The outer bearing of a mower's track sprocket stands on a removable bracket. This part gives the bracket's foot something to bolt to on the track beam.

- The beam's top is 4 mm steel. A wheel slot's edge lies 15 mm outboard of the track's centre line. The top is flat out to 37.3 mm from that line, then bends down with an 8 mm outer radius to the beam's outer side at 45.3 mm.
- Bracket foot: 6 mm thick, 188 mm long, with three M8 x 14 bolts in a line 27 mm outboard of the centre line, 85 mm apart. The middle bolt lies under the sprocket's axis.
- Bolts go in from above. Wheels and track block the underside.
- The sprocket's axis is 147 mm above the beam, and the track pulls there with up to 1,000 N along the beam.
- The bracket comes off for repairs, in mud and wet.
- Two per machine, 1,200 a year.

Nuts can't be reached from below, and 4 mm of beam is too thin for a sound M8 thread. So the thread gets its own steel: a 10 mm S235 plate, laser-cut, tapped and welded on top of the beam. A 14 mm bolt through the 6 mm foot leaves 8 mm of thread engaged, and its tip stays 2 mm clear of the beam.

The pull acts 137 mm above the pad. Over the 170 mm between the outer bolts that gives 1,000 × 137 / 170 = 810 N of bolt tension, which is light for M8.

The pad is 188 mm long, like the foot, and 26 mm wide. It starts 16 mm from the centre line, 1 mm clear of the wheel slot. It ends at 42 mm, 4.7 mm out over the beam's bend, where the steel has dropped 1.5 mm; the weld along that edge must fill the gap. The threads are masked when the beam is coated.

The model, in CadQuery:

```python
"""Support pad.

The origin is the middle bolt's axis at the beam's top; x points outboard, y along the beam.
PAD_X and FOOT_BOLT_X are measured from the mower's middle, where the track's centre line is at 390.
"""

import cadquery as cq

PAD_T = 10
PAD_X = (406, 432)
FOOT_HALF = 94
FOOT_BOLT_X = 417
FOOT_BOLTS = (-85, 0, 85)

result = (
    cq.Workplane("XY")
    .center(sum(PAD_X) / 2 - FOOT_BOLT_X, 0)
    .rect(PAD_X[1] - PAD_X[0], 2 * FOOT_HALF)
    .extrude(PAD_T)
    .edges("|Z")
    .fillet(2)
    .cut(
        cq.Workplane("XY")
        .pushPoints([(0, y) for y in FOOT_BOLTS])
        .circle(8 / 2)  # M8
        .extrude(PAD_T)
    )
)
```
